Needed: the upright wall of a robot's load tray, which carries the top sheet and hands its load down to two bearers.

Datum: the middle of the tray, at its lower edge; x across, y lengthwise.
- Top sheet: aluminium, 344 (x) × 294 mm, corner radius 14 mm, underside at 53.5 mm. The wall follows its edge.
- Bearers: aluminium bars 5 mm high, standing on the datum level. Their outer faces are at x = ±170.5 mm, from y = −113 to +83 mm, and are joined to the wall.
- Load: 100 N on the top sheet.
- The tray is joined for good and then coated, and its outside is in full view.
- The wall may be made in more than one piece.
- Enough for 100 trays a year.

Since a closed ring would be trapped on the brake, I split the wall into two equal halves. Each is a U with two round bends, and the second is the first turned by 180°, so there is one drawing and 200 pieces a year.

The joints fall at x = 0, in the middle of the two 344 mm sides. That keeps the welds on straight runs, away from the bends and from the bearers.

Each half is a laser-cut strip of 1.5 mm 5052, 53.5 mm high and about 624 mm long when flat. The alloy bends and welds well. The bends are 14 mm outside, to match the top sheet's corners. 100 N spread over more than a metre of wall is next to nothing, so stiffness in handling and a clean weld set the thickness.

The model, in build123d:

```python
"""Tray rim: one of its two equal halves, at positive x. Heights count from the floor, so the datum at the tray's lower edge is at z = 259."""

import math
from functools import cache
from build123d import *

TRAY_X, TRAY_Y0, TRAY_Y1, TRAY_Z0, TRAY_Z1, TRAY_R = 172, 10, 304, 259, 314, 14
TRAY_T = 1.5
TRAY_RIM_T = 1.5
X, Y, Z = Vector(1, 0, 0), Vector(0, 1, 0), Vector(0, 0, 1)


def outline(*corners):
    """A face through corners (u, v) or (u, v, radius)."""
    points, runs = [Vector(*c[:2]) for c in corners], []
    for k, (c, p) in enumerate(zip(corners, points)):
        a, b = (points[k - 1] - p).normalized(), (points[(k + 1) % len(points)] - p).normalized()
        r, half = c[2] if len(c) > 2 else 0, math.radians(a.get_angle(b)) / 2
        runs.append([p + a * (r / math.tan(half)), p + (a + b).normalized() * (r / math.sin(half) - r), p + b * (r / math.tan(half))] if r else [p])
    edges = []
    for run, following in zip(runs, runs[1:] + runs[:1]):
        if len(run) > 1:
            edges.append(Edge.make_three_point_arc(*run))
        if (following[0] - run[-1]).length > 1e-6:
            edges.append(Edge.make_line(run[-1], following[0]))
    return Face(Wire(edges))


def pad(axis, a, b, *faces, mode=Mode.ADD):
    """Extrudes sketches from a to b along an axis; they are drawn in the two other coordinates, in the order x, y, z."""
    plane = Plane.YZ.offset(a) if axis == X else Plane.XZ.offset(-a) if axis == Y else Plane.XY.offset(a)
    extrude([face.moved(plane.location) for face in faces], b - a, dir=axis, mode=mode)


@cache
def make_tray_rim():
    y, t = (TRAY_Y1 - TRAY_Y0) / 2, TRAY_RIM_T
    with BuildPart() as p:
        pad(Z, TRAY_Z0, TRAY_Z1 - TRAY_T, outline((0, -y), (TRAY_X, -y, TRAY_R), (TRAY_X, y, TRAY_R), (0, y), (0, y - t), (TRAY_X - t, y - t, TRAY_R - t), (TRAY_X - t, t - y, TRAY_R - t), (0, t - y)))
    return p.part


result = make_tray_rim()
```
